- Sits on a piston rod and spreads two rollers, which closes a gripper's jaws.
- Datum: the rod's axis, and its shoulder with the jaws open.
- Rollers: 10 mm diameter, 4 mm wide, centred on the axis's height. Their centres move from 11.2 mm ahead and ±6.56 mm, to 12.5 mm ahead and ±9.82 mm.
- Rod travel: at most 7.5 mm.
- A push of 43 N must close both jaws with at least 0.5 N m in all, after friction. Jaw pivots: 20.1 mm ahead, ±5 mm.
- At full pressure each roller presses with about 70 N.
- Rod end: a 4 mm stud, 5 mm long, with an upright hole for a 1.5 x 10 mm spring pin 2.5 mm ahead of the shoulder. The rod itself is free to turn; the wedge must not.
- A flat plate lies 7.5 mm below the axis, and a spring 4.2 mm above it.
- 5 million strokes, greased, in some dust.

The travel and torque limits settle the angle. At 25° half-angle the rod would need 3.26 / tan 25° + 1.3 = 8.3 mm. At 45° the torque is 0.53 N m before friction, which leaves no margin. With 30° the travel is 6.9 mm and the torque 0.77 N m.

The rollers' contact runs from 8.7 to 3.1 mm ahead of the shoulder, so a length of 10 mm covers it at both ends. The nose is 3 mm wide.

A roller presses on its flank with about 370 MPa, millions of times. The wedge is therefore 42CrMo4, milled from sawn flat bar, hardened, and ground on both flanks.

A keel, 7 mm wide, reaches down to 0.2 mm above the plate. If the rod tries to turn, the keel's edge touches the plate after about 3.5°. The top ends 3.7 mm above the axis, under the spring.

The back bears on the rod's shoulder and takes the push. The pin only pulls the wedge back.

CAD program (build123d, mm):

```python
"""Wedge. Its back, on x = 0, bears on the rod's shoulder; the flat flanks take each roller over its whole width."""

from math import radians, tan
from build123d import *

FRAME_GAP = 15
LEAD_IN = 0.3
THREAD_MOUTH = 0.2
DRILL_POINT = 140
LOOSE = 0.1
STUD_D = 4
SOCKET_DEPTH = 5.5
WEDGE_ANGLE, WEDGE_L, WEDGE_NOSE, WEDGE_ABOVE, WEDGE_BELOW = 30, 10, 3, 3.7, 3
KEEL_W, KEEL_R, KEEL_PLAY = 7, 0.5, 0.2  # the keel runs just over the lower plate, and keeps the wedge from turning
CROSS_PIN_D = 1.5
CROSS_PIN_AT = 2.5
KEEL_DEPTH = FRAME_GAP / 2 - KEEL_PLAY
WEDGE_W = WEDGE_NOSE + 2 * WEDGE_L * tan(radians(WEDGE_ANGLE))


def point_length(d, angle=DRILL_POINT):
    return d / 2 / tan(radians(angle / 2))


def half_section(points, plane=Plane.XZ):
    """The outline of a turned shape, as (radius, height) corners."""
    with BuildSketch(plane) as section:
        with BuildLine():
            Polyline(*points, close=True)
        make_face()
    return section.sketch


socket = (STUD_D + LOOSE) / 2
bore = [(0, 0), (socket + THREAD_MOUTH, 0), (socket, THREAD_MOUTH), (socket, SOCKET_DEPTH), (0, SOCKET_DEPTH + point_length(2 * socket))]
with BuildPart() as wedge:
    with BuildSketch(Plane.XY.offset(-KEEL_DEPTH)):
        Polygon((0, -WEDGE_W / 2), (0, WEDGE_W / 2), (-WEDGE_L, WEDGE_NOSE / 2), (-WEDGE_L, -WEDGE_NOSE / 2), align=None)
    extrude(amount=KEEL_DEPTH + WEDGE_ABOVE)
    with BuildSketch(Plane.YZ):
        with Locations((KEEL_W / 2, -WEDGE_BELOW)):
            RectangleRounded(WEDGE_W, KEEL_DEPTH, KEEL_R, align=(Align.MIN, Align.MAX))
        mirror(about=Plane.YZ)
    extrude(amount=-WEDGE_L, mode=Mode.SUBTRACT)
    revolve(half_section(bore, Plane((0, 0, 0), x_dir=(0, 1, 0), z_dir=(0, 0, 1))), Axis.X, mode=Mode.SUBTRACT)
    with Locations(Plane((-CROSS_PIN_AT, 0, -KEEL_DEPTH), z_dir=(0, 0, -1))):
        CounterSinkHole(CROSS_PIN_D / 2, CROSS_PIN_D / 2 + LEAD_IN, counter_sink_angle=90)

result = wedge.part
```
